We need a foot for a small filming quadcopter that lands on floors, gravel and grass. Four of them hold the craft's flat plastic underside 5 mm above the ground.

Take the centre of the socket's mouth in that underside as datum. The socket is round, 4.0 mm at the mouth, tapers by 1 degree per side and is 5.1 mm deep. At the tightest place the flat round it reaches about 3 mm from the datum; there a recess begins, which the foot may overhang.

The craft weighs 311 g in flight and may land at four times its weight on one foot, so allow 13 N straight up. The foot should not skid or mark a floor, and must not drop out in flight. We use 40,000 a year.

The foot has to grip, give a little and stay in a shallow socket. TPU does the first two, and 40,000 a year pays for an injection mould, parted at the shoulder.

The foot is 7 mm across at the top, so it overhangs the recess by about 0.5 mm, and tapers to 5.6 mm at the ground. That face is 24.6 mm², so 13 N presses it at 0.5 MPa.

A peg 3.5 mm long locates it and gives adhesive a wall to hold. It tapers from 3.9 to 3.8 mm, so it clears the tapering socket by about 0.1 mm on the diameter, and its tip is bevelled to find the hole. A blind core of 1.4 to 1.6 mm runs down through the peg and stops 2.4 mm above the ground. It thins the middle of the moulding and leaves a solid sole.

The part in FreeCAD (millimetres):

```python
"""Landing pad. It stands on z = 0 with its peg up; the datum, the centre of the socket's mouth, is at (0, 0, 5)."""

import FreeCAD as App
import Part
from FreeCAD import Vector

BELLY = 5.0
PAD_D, PEG_D, PEG_L = 7.0, 4.0, 3.5

points = [(0, 0), (PAD_D / 2 - 0.7, 0), (PAD_D / 2 - 0.3, 0.4), (PAD_D / 2, BELLY), (PEG_D / 2 - 0.05, BELLY), (PEG_D / 2 - 0.1, BELLY + PEG_L - 0.6),
          (PEG_D / 2 - 0.4, BELLY + PEG_L), (0.8, BELLY + PEG_L), (0.7, 2.4), (0, 2.4), (0, 0)]
profile = Part.Face(Part.makePolygon([Vector(x, 0, z) for x, z in points]))
pad = profile.revolve(Vector(0, 0, 0), Vector(0, 0, 1), 360)

result = pad
Part.show(result)
```
